- Houses a 24 V, 3.125 A push-to-reset breaker and fixes it in a cover's side wall, 1.2 mm thick.
- Datum: wall's outer face, case centre line, terminals' underside. x outwards, y across, z up.
- Wall opening: 14.3 mm across, z -1.35 to 11.15; widened to 18.6 mm over z 2.5 to 10.1.
- Two brass terminals, 0.6 mm thick, with 1.5 mm holes at (-36, 0), (-30.5, 4.4), (-21.7, -3.5), (-18, 0); tails run out to x -44.
- Button: 9.6 mm wide, shoulders 11.6 mm with back face at x -4.3; moves 3 mm out, 0.5 mm in. Its slider, 9 mm wide with a 6.2 mm window, runs at z 3.05.
- Spring: 3.6 mm diameter, rear end at x -10.4, axis z 2.0.
- Push: 20 N, possibly off centre.
- Lid meets it at z 9.8.
- A blade inside reaches 160 °C. V-0. 50,000 yearly.

A hot blade close by and small, exact features call for PBT-GF30 V0. Everything inside opens along one mould pull; only the collar round the button needs a slide.

The body is 14 mm wide with 1 mm walls, so it fits the opening with 0.15 mm a side. Two snap arms, 1 mm thick, bend 0.5 mm over about 12 mm as they pass the wall. That is 1.5 x 1 x 0.5 / 12² = 0.5 % strain. Their sloped barbs wedge behind the wall and draw the bezel tight. The bezel, not the arms, takes a push.

A post seats the spring and stops the button. Two ribs behind the shoulders stop it over its full height, so a push off centre does not tip it. Rails set the slider's height, 0.05 mm below it.

Each terminal sits on two 1.4 mm pegs, heat staked to 2.3 mm heads. Two pegs stop it from turning.

The model, in FreeCAD:

```python
"""Breaker case. Here z = 0 is the underside of its floor, 1.2 below the terminals' underside, from which the brief measures."""

import math

import FreeCAD as App
import Part
from FreeCAD import Vector

DRAFT = 0.5
SIDE_WALL = 1.2
BARB_LAND = 0.3
SNAP_PLAY = 0.1
PLAY = 0.15
BEZEL_W, BEZEL_H, BEZEL_T = 20, 17, 1.5
GUARD = [(1.2, 19, 16), (2.8, 17.5, 14.5), (3.2, 9, 9)]  # the collar round the button: x, width, height
BUTTON_W = 9.6
BUTTON_OUT = 3.5
CASE_L, CASE_W, CASE_H, CASE_WALL, FLOOR = 39, 14, 11, 1, 1.2
ROOM_W, AXIS_Z = CASE_W - 2 * CASE_WALL, (CASE_H + FLOOR) / 2
ARM_L, ARM_T, ARM_GAP, ARM_H, ARM_ROOT, ARM_BARB, ARM_RAMP, ARM_WEDGE = 15, 1, 1.2, 7, 1.5, 0.6, 2.5, 0.3
ARM_Y = CASE_W / 2 + ARM_GAP + ARM_T
TRAVEL = 3
OVERTRAVEL = 0.5
SHOULDER_T = 1.2
HEAD_BACK = -TRAVEL - SNAP_PLAY - SHOULDER_T
POST_L, POST_W, POST_H = 6.8, 5.7, 5.4
SPRING_X = -10.4
SPRING_SLOT = 4
CONTACT_H = 2.3
TERMINAL_T = 0.6
LUG_Y = 4.4
LUG_END = -44
PEG_D = 1.4
STAKE_D = 2.3
STAKE_H = 0.5
TERMINAL_TOP = FLOOR + TERMINAL_T
SLIDER_GAP = 0.15
SLIDER_Z = TERMINAL_TOP + CONTACT_H + SLIDER_GAP
RAIL_X, RAIL_Y, RAIL_L, RAIL_W, RAIL_GAP = -14.5, 3.9, 9, 1.2, 0.05
BLADE_PEGS, CONTACT_PEGS = [(-36, 0), (-30.5, LUG_Y)], [(-21.7, -3.5), (-18, 0)]


def rectangle(x0, x1, y0, y1):
    """Corners of a rectangle, counterclockwise."""
    return [(x0, y0), (x1, y0), (x1, y1), (x0, y1)]


def drafted(points, z, height):
    """Prism from a counterclockwise outline at z, up or down by height, narrowing by the draft."""
    inset = abs(height) * math.tan(math.radians(DRAFT))
    start = [Vector(x, y, z) for x, y in points]
    normals = []  # of the side that follows each corner, pointing inwards
    for p, q in zip(start, start[1:] + start[:1]):
        side = (q - p).normalize()
        normals.append(Vector(-side.y, side.x, 0))
    end = [p + (m + n) * (inset / (1 + m.dot(n))) + Vector(0, 0, height)
           for p, m, n in zip(start, normals[-1:] + normals[:-1], normals)]
    return Part.makeLoft([Part.makePolygon(w + w[:1]) for w in (start, end)], True, True)


def breaker_shell(body, bezel):
    """Body and bezel, drafted from the seam between case and lid to the given heights."""
    # the body ends inside the bezel
    box = drafted(rectangle(-CASE_L, BEZEL_T / 2, -CASE_W / 2, CASE_W / 2), CASE_H, body - CASE_H)
    plate = drafted(rectangle(0, BEZEL_T, -BEZEL_W / 2, BEZEL_W / 2), CASE_H, bezel - CASE_H)
    return box.fuse(plate)


def guard():
    """The case's share of the collar round the button."""
    sections = []
    for x, width, height in GUARD:
        section = Part.Wire(Part.Ellipse(Vector(0, 0, 0), width / 2, height / 2).toShape())
        # width along y, height along z
        section.Placement = App.Placement(Vector(x, 0, AXIS_Z), App.Rotation(Vector(1, 1, 1), 120))
        sections.append(section)
    collar = Part.makeLoft(sections, True, True)
    return collar.cut(Part.makeBox(10, 2 * BEZEL_W, BEZEL_H, Vector(-2, -BEZEL_W, CASE_H)))


staked = True

inner, barb, tip = ARM_Y - ARM_T, ARM_WEDGE / 4 - SIDE_WALL, -SIDE_WALL / 2
# snap arms, whose barbs wedge behind the cover's wall and draw the bezel tight
arm = drafted([(-ARM_L, ROOM_W / 2), (ARM_ROOT - ARM_L, ROOM_W / 2), (ARM_ROOT - ARM_L, inner), (tip, inner), (tip, ARM_Y), (barb, ARM_Y),
               (barb - ARM_WEDGE, ARM_Y + ARM_BARB), (barb - ARM_WEDGE - BARB_LAND, ARM_Y + ARM_BARB), (barb - ARM_RAMP, ARM_Y),
               (-ARM_L, ARM_Y)], CASE_H, -ARM_H)
case = breaker_shell(0, AXIS_Z - BEZEL_H / 2).multiFuse([guard(), arm, arm.mirror(Vector(0, 0, 0), Vector(0, 1, 0))])
case = case.removeSplitter()

# room, open at the back, and the button's way through the bezel
room_y, way_y = ROOM_W / 2, BUTTON_W / 2 + PLAY + SNAP_PLAY
room = drafted([(LUG_END, -room_y), (0, -room_y), (0, -way_y), (BUTTON_OUT, -way_y),
                (BUTTON_OUT, way_y), (0, way_y), (0, room_y), (LUG_END, room_y)], CASE_H, FLOOR - CASE_H)
case = case.cut(room)

# post: the spring's seat and the button's inner stop
stop = HEAD_BACK - OVERTRAVEL
post = drafted(rectangle(stop - POST_L, stop, -POST_W / 2, POST_W / 2), FLOOR, POST_H - FLOOR)
slot = drafted(rectangle(SPRING_X, SPRING_X + POST_L, -SPRING_SLOT / 2, SPRING_SLOT / 2), POST_H, FLOOR - POST_H)
fittings = [post.cut(slot)]

# ribs behind the button's shoulders stop it over its whole height, so that a push can't tip it and bend the slider
rib_in, rib_out = BUTTON_W / 2, (CASE_W - CASE_WALL) / 2
for y0, y1 in ((-rib_out, -rib_in), (rib_in, rib_out)):
    fittings.append(drafted(rectangle(stop - CASE_WALL, stop, y0, y1), FLOOR, CASE_H - FLOOR))

# rails, which set the height of the slider's tab
for y in (-RAIL_Y, RAIL_Y):
    fittings.append(drafted(rectangle(RAIL_X - RAIL_L / 2, RAIL_X + RAIL_L / 2, y - RAIL_W / 2, y + RAIL_W / 2),
                            FLOOR, SLIDER_Z - RAIL_GAP - FLOOR))

# pegs, heat staked over the terminals
for x, y in BLADE_PEGS + CONTACT_PEGS:
    peg_h = TERMINAL_T + (0 if staked else STAKE_H * (STAKE_D / PEG_D) ** 2)
    fittings.append(Part.makeCylinder(PEG_D / 2, peg_h, Vector(x, y, FLOOR)))
    if staked:
        fittings.append(Part.makeCylinder(STAKE_D / 2, STAKE_H, Vector(x, y, TERMINAL_TOP)))

result = case.multiFuse(fittings).removeSplitter()
Part.show(result)
```
